Please design the last gear of a small toy gearbox, 100,000 a year. It turns loosely on a 3 mm steel shaft at 70 rpm and passes its torque to a clutch disc fixed on that shaft. At 0.05 N m it must slip.

Positions run along the shaft from the gearbox's middle plane. The driving pinion has 10 teeth, module 0.5, 20°, profile shift +0.3. It lies 11.5 mm away and spans 1.7 to 8.2. The ratio is 3.6:1. The clutch's face, 12 mm across, is at 7.7. Its four V-teeth, a quarter turn apart with 45° flanks, lie between radii 2.7 and 5.7 mm and reach down to 6.8. A spring of 5.4 mm outside diameter presses the gear toward the clutch, bearing at 0.9.

When it slips, the gear backs off 0.8 mm. A worm beside it reaches 2.95 from the middle plane and ends 4.2 mm from the shaft's axis. Below 1.7 a worm wheel comes within 3.5 mm of that axis.

The ratio gives 36 teeth. At 11.5 mm centres the pinion's +0.3 shift needs −0.3 here. The teeth are thinned by 0.1 mm for backlash.

I mould it in acetal, which runs on steel with little grease. The gate is a pin point in the face, 7 mm from the axis. There its stub lies outside the clutch disc, which runs only 0.1 mm off the face, and clear of the gear's teeth.

The toothed rim lies from 4.8 to 7.6. Slipped back by 0.8 mm it starts at 4.0, still 1 mm off the worm and fully in mesh with the longer pinion. Four V-grooves in the face, 0.8 mm deep, match the clutch's teeth, so the flanks seat before the faces touch. They run from radius 2.4 to 6.0 mm, 0.3 mm past the teeth at each end, because the gear can shift 0.06 mm sideways on its shaft: in a groove exactly as long as its tooth, the tooth could catch on the end and not seat.

A hub of 5.8 mm diameter runs down to 0.9. It gives the spring a full seat, and it makes the bore 6.7 mm long, over twice the shaft's diameter, so the gear can't tilt much under a one-sided tooth load. Its 2.9 mm radius clears the worm wheel by 0.6 mm. The bore is 3.12 mm for free running, with a lead-in at the hub's end.

The part in CadQuery (millimetres):

```python
"""Output gear. Loose on the crank shaft: the spring presses it on the clutch's teeth."""

import math
import cadquery as cq


def polar(radius, angle):
    return radius * math.cos(math.radians(angle)), radius * math.sin(math.radians(angle))


MODULE = 0.5
GEAR_TEETH = 36
SHIFT = 0.3
GEAR_THIN = 0.1
GEAR_HUB = 0.9
GEAR_FACE = (4.8, 7.6)
CLUTCH_D = 12
DOG = 0.8
DOG_ROOM = 0.3  # from a clutch tooth's end to its groove's
GEAR_PLAY = 0.12
SHAFT_D = 3
SHAFT_COLLAR = (-9.8, -8.6, 5.6)
CLUTCH_SPRING = (0.6, 5.4, 6, 12.7, GEAR_HUB - SHAFT_COLLAR[1])  # 6 to 8 N: the clutch slips at 0.05 N m, and the motor gives 0.09 on cells at 3.6 V


def bore(d, z0, z1):
    """A hole for a pin, with a lead-in at z0."""
    way = math.copysign(1, z1 - z0)
    profile = [(0, z0), (d / 2 + 0.25, z0), (d / 2, z0 + way * 0.3), (d / 2, z1), (0, z1)]
    return cq.Workplane("XZ").polyline(profile).close().revolve(360, (0, 0), (0, 1))


def teeth(count, shift, z, thin):
    """An involute gear's outline, 20 degrees, with a tooth on +x."""
    pitch, angle = MODULE * count / 2, math.radians(20)
    base, root, tip = pitch * math.cos(angle), pitch + MODULE * (shift - 1.3), pitch + MODULE * (shift + 0.95)
    half = (MODULE * (math.pi / 2 + 2 * shift * math.tan(angle)) - thin) / (2 * pitch) + math.tan(angle) - angle

    def flank(radius):
        roll = math.acos(min(base / radius, 1))
        return math.degrees(half - math.tan(roll) + roll)

    step, middle = 360 / count, (base + tip) / 2
    outline = cq.Workplane("XY", origin=(0, 0, z)).moveTo(*polar(root, -flank(root)))
    for k in range(count):
        turn = k * step
        outline = (
            outline.lineTo(*polar(base, turn - flank(base)))
            .threePointArc(polar(middle, turn - flank(middle)), polar(tip, turn - flank(tip)))
            .lineTo(*polar(tip, turn + flank(tip)))
            .threePointArc(polar(middle, turn + flank(middle)), polar(base, turn + flank(base)))
            .lineTo(*polar(root, turn + flank(root)))
            .lineTo(*polar(root, turn + step - flank(root)))
        )
    return outline.close()


def dogs(z, by=0):
    """The clutch's four V-teeth, whose tips lie DOG below z. Their grooves are longer by so much at each end."""
    x0, x1 = SHAFT_D / 2 + 1.2 - by, CLUTCH_D / 2 - 0.3 + by
    tooth = (
        cq.Workplane("YZ", origin=(x0, 0, 0))
        .polyline([(-DOG - 0.2, z + 0.2), (0, z - DOG), (DOG + 0.2, z + 0.2)])
        .close()
        .extrude(x1 - x0)
    )
    return [tooth.rotate((0, 0, 0), (0, 0, 1), 90 * k) for k in range(4)]


gear = teeth(GEAR_TEETH, -SHIFT, GEAR_FACE[0], GEAR_THIN).extrude(GEAR_FACE[1] - GEAR_FACE[0])
hub = (
    cq.Workplane("XY", origin=(0, 0, GEAR_HUB))
    .circle((CLUTCH_SPRING[1] + 0.4) / 2)
    .extrude(GEAR_FACE[0] - GEAR_HUB)
)
gear = gear.union(hub).cut(bore(SHAFT_D + GEAR_PLAY, GEAR_HUB, GEAR_FACE[1]))
for groove in dogs(GEAR_FACE[1], DOG_ROOM):
    gear = gear.cut(groove)

result = gear
```
